We need 900 a year of a small cap that closes the top of a porcelain bushing, three to a transformer.

An M20 copper stem carrying 650 A rises through the bushing's 22 mm bore. Round it, in a recess 34 mm wide and 3 mm deep in the porcelain's head, lies a rubber ring of 20 x 32 mm, 6 mm thick. The cap must squeeze this ring to 5 mm, so its underside ends up 2 mm above the head. The head is 56 mm across with a rounded rim, and the porcelain widens to 70 mm lower down.

A thin M20 nut, 30 mm across flats, bears on the cap from above. The current leaves the stem higher up, so none has to pass through the cap.

Inside the bushing there is oil vapour at up to 30 kPa. Outside there is winter air down to -45 °C, and rain or snow whenever the lid over the bushings is open. The cap must never press on bare porcelain.

The cap is a pressure plate for the rubber ring, and a small roof over the joint.

I turn it from brass C360. It cuts freely and does not rust, and it is not magnetic, so the field of the 650 A stem does not magnetise it.

The plate is 4 mm thick. The nut above is 30 mm across flats and the ring below reaches from 20 to 32 mm, so the force passes almost straight down and hardly bends the plate. The 20.5 mm bore centres it on the stem.

A skirt 2 mm thick hangs 5 mm down from the rim. Since the plate floats 2 mm above the porcelain, the skirt overlaps the head by 3 mm, and water drips off outside the joint. Its inside diameter of 61 mm leaves 2.5 mm all round the 56 mm head when both are centred. They need not be: the stem can stand 1 mm off the middle of the porcelain's 22 mm bore, and the cap another 0.25 mm off the stem. A skirt of 58 mm inside would be 0.25 mm too tight for that and could press on bare porcelain, so I make it 61 mm inside and 65 mm outside, which leaves 1.25 mm at the worst. The upper rim is bevelled by 2 mm.

CAD program (build123d, mm):

```python
"""Output cap."""

from build123d import *

OUTPUT_X = (-243, -129, -15)
OUTPUT = {"stem": 20, "hole": 45, "d": 70, "h": 60, "length": 228, "under": 95, "threads": (58, 66), "seat": 12, "washers": (4, 5), "at": OUTPUT_X}
CAP_T, CAP_INSET, CAP_WALL, CAP_SKIRT, CAP_PLAY = 4, 2.5, 2, 5, 0.5  # the inset keeps the skirt off the porcelain, even with stem and cap off centre


def outline(*points):
    with BuildSketch(mode=Mode.PRIVATE) as sketch:
        Polygon(*points, align=None)
    return sketch.sketch


def turned(*profile):
    """Revolves a profile of (radius, z) about z."""
    revolve(Plane.XZ * outline(*profile), Axis.Z)


kind = OUTPUT

bore, r = (kind["stem"] + CAP_PLAY) / 2, kind["d"] / 2 - CAP_INSET
with BuildPart() as part:
    turned((bore, 0), (r - CAP_WALL, 0), (r - CAP_WALL, -CAP_SKIRT), (r, -CAP_SKIRT), (r, CAP_T - CAP_WALL), (r - CAP_WALL, CAP_T), (bore, CAP_T))

result = part.part
```
